- Holds a 2.7 kg battery, 151 wide, 95 deep and 65 high, above a voltage converter in a robot's tail. The battery slides in by hand from the rear.
- Datum: floor sheet's top at the rear wall's inside, on the centre line; x right, y forward, z up, in mm.
- Battery in place: y 2 to 97, underside z 30. Foam at its back presses it forward with 70 N.
- Its two terminals and plugs stand forward at x 46 to 74; leave them free.
- Sill of the rear opening: z 29.
- Converter below: 64 wide, y 45 to 95, 22 high.
- Floor screws, M4 from below: x ±88, y 32/82.
- Hoop over the battery: M3 into the sides, y 45/67, z 16, inner faces at x ±78.5.
- Axle ends at x ±97, y 46, z 31, past which it is lowered.
- Yearly need: 40.

A bridge of 2 mm 5052-H32, laser-cut and bent, does the whole job in one piece. Its top is 30 mm above the floor and leaves 6 mm over the converter. The feet end at x ±95, so the tray passes the axle ends by 2 mm on its way down.

At the front a tab 80 mm wide turns up 14 mm as the battery's stop. It keeps clear of the terminals, and 70 N at its upper edge bends it with only about 18 MPa.

The rear edge is a ramp, bent down 10 degrees. Its tip lies 1.4 mm below the sill, so a battery pushed over the sill meets a slope and not an edge.

Feet and sides have holes for press-in nuts, because nothing can be held from inside once the tray is down. The M4 nuts need 6.9 mm from their centres to the feet's outer edges, or the edge bulges and they hold less. Feet that ended at x ±94 would give them only 6 mm; with its feet out to x ±95, the tray gives them 7 mm. It is tumbled to take off sharp edges, and left bare.

The model, in OpenSCAD:

```openscad
/*
Battery tray. A bridge that lifts the battery over the converter, with a stop at its front and a ramp from the sill.

Here x runs left, y to the rear and z up; the brief's datum lies at (0, 256, 40).
*/

$fn = 96;
eps = 0.01;

SIDES = [1, -1];  // left, right
CLINCH_HOLE_M3 = 4.2;
CLINCH_HOLE_M4 = 5.4;
SHEET = 2;  // sheet thickness
BEND_R = 2;  // inside radius
BEND = SHEET + BEND_R;  // what a square bend takes of each leg
TUB_BOTTOM = 38;
TUB_REAR = 258;
FLOOR_Z = TUB_BOTTOM + SHEET;
HATCH_HALF = 77.5;
BATTERY = [151, 95, 65];
PAD_GAP = 4;
BATTERY_FRONT = TUB_REAR - PAD_GAP - BATTERY[1];
TRAY_Z = 70;
TRAY_HALF = HATCH_HALF + 1;
TRAY_REAR = 236;
TRAY_FOOT = 16.5;  // passes the ends of the rear axles, and leaves the M4 nuts 7 mm to the edge
RAMP_HALF = 60;  // the tray's rear edge, bent down to below the sill
RAMP_LENGTH = 14;
RAMP_ANGLE = 10;
TRAY_SCREWS = [for (s = SIDES, y = [174, 224]) [s * 88, y]];
STRAP_Y = 200;
STRAP_SCREWS = [for (s = SIDES) [STRAP_Y + s * 11, 56]];

function unit(v) = v / norm(v);
function left_of(v) = [-v.y, v.x];

// A left half, and its right half running back.
function mirrored(points) = concat(
    points,
    [for (i = [len(points) - 1 : -1 : 0]) [-points[i].x, points[i].y]]
);

// The arc that rounds corner p between its neighbours a and b.
function corner(a, p, b, r) =
    let (
        u = unit(a - p),
        v = unit(b - p),
        half = acos(u * v) / 2,
        centre = p + unit(u + v) * r / sin(half),
        first = p + u * r / tan(half) - centre,
        start = atan2(first.y, first.x),
        sweep = sign(cross(p - a, b - p)) * (180 - 2 * half),
        steps = ceil($fn * abs(sweep) / 360)
    )
    [for (i = [0 : steps])
        let (t = start + sweep * i / steps)
        centre + r * [cos(t), sin(t)]];

// A polygon; the third number of a point rounds its corner.
module outline(points) {
    n = len(points);
    flat = [for (p = points) [p[0], p[1]]];
    polygon([
        for (i = [0 : n - 1])
            each points[i][2] == 0
                ? [flat[i]]
                : corner(flat[(i + n - 1) % n], flat[i], flat[(i + 1) % n], points[i][2])
    ]);
}

// The section of a bent sheet: one face runs through the points, and the metal lies to their left.
module bent(points) {
    last = len(points) - 1;
    ways = [for (i = [0 : last - 1]) unit(points[i + 1] - points[i])];
    before = [for (i = [0 : last]) ways[max(i - 1, 0)]];
    after = [for (i = [0 : last]) ways[min(i, last - 1)]];
    inside = BEND_R;
    outside = BEND_R + SHEET;

    near = [for (i = [0 : last])
        let (r = i == 0 || i == last ? 0 : cross(before[i], after[i]) > 0 ? outside : inside)
        [points[i].x, points[i].y, r]];
    far = [for (i = [last : -1 : 0])
        let (
            r = i == 0 || i == last ? 0 : cross(before[i], after[i]) > 0 ? inside : outside,
            other = points[i] + left_of(before[i] + after[i]) * SHEET / (1 + before[i] * after[i])
        )
        [other.x, other.y, r]];
    outline(concat(near, far));
}

// Extrudes a section with y and z to both sides of the middle.
module along(half) {
    rotate([90, 0, 90])
        linear_extrude(2 * half, center = true)
            children();
}

section = mirrored([
    [TRAY_HALF + TRAY_FOOT, FLOOR_Z + SHEET],
    [TRAY_HALF, FLOOR_Z + SHEET],
    [TRAY_HALF, TRAY_Z]
]);
front = BATTERY_FRONT + BEND;
stop = [
    [BATTERY_FRONT - SHEET, TRAY_Z + 14],
    [BATTERY_FRONT - SHEET, TRAY_Z - SHEET],
    [front + BEND, TRAY_Z - SHEET]
];
crest = TRAY_REAR + BEND;
ramp = [
    [crest + RAMP_LENGTH * cos(RAMP_ANGLE), TRAY_Z - RAMP_LENGTH * sin(RAMP_ANGLE)],
    [crest, TRAY_Z],
    [TRAY_REAR - BEND, TRAY_Z]
];

module tray() {
    difference() {
        union() {
            translate([0, TRAY_REAR, 0])
                rotate([90, 0, 0])
                    linear_extrude(TRAY_REAR - front)
                        bent(section);
            along(40) bent(stop);
            along(RAMP_HALF) bent(ramp);
        }
        for (p = TRAY_SCREWS)
            translate([p.x, p.y, FLOOR_Z - eps])
                cylinder(d = CLINCH_HOLE_M4, h = SHEET + 2 * eps);
        for (p = STRAP_SCREWS)
            translate([0, p[0], p[1]])
                rotate([0, 90, 0])
                    cylinder(d = CLINCH_HOLE_M3, h = 2 * (TRAY_HALF + eps), center = true);
    }
}

tray();
```
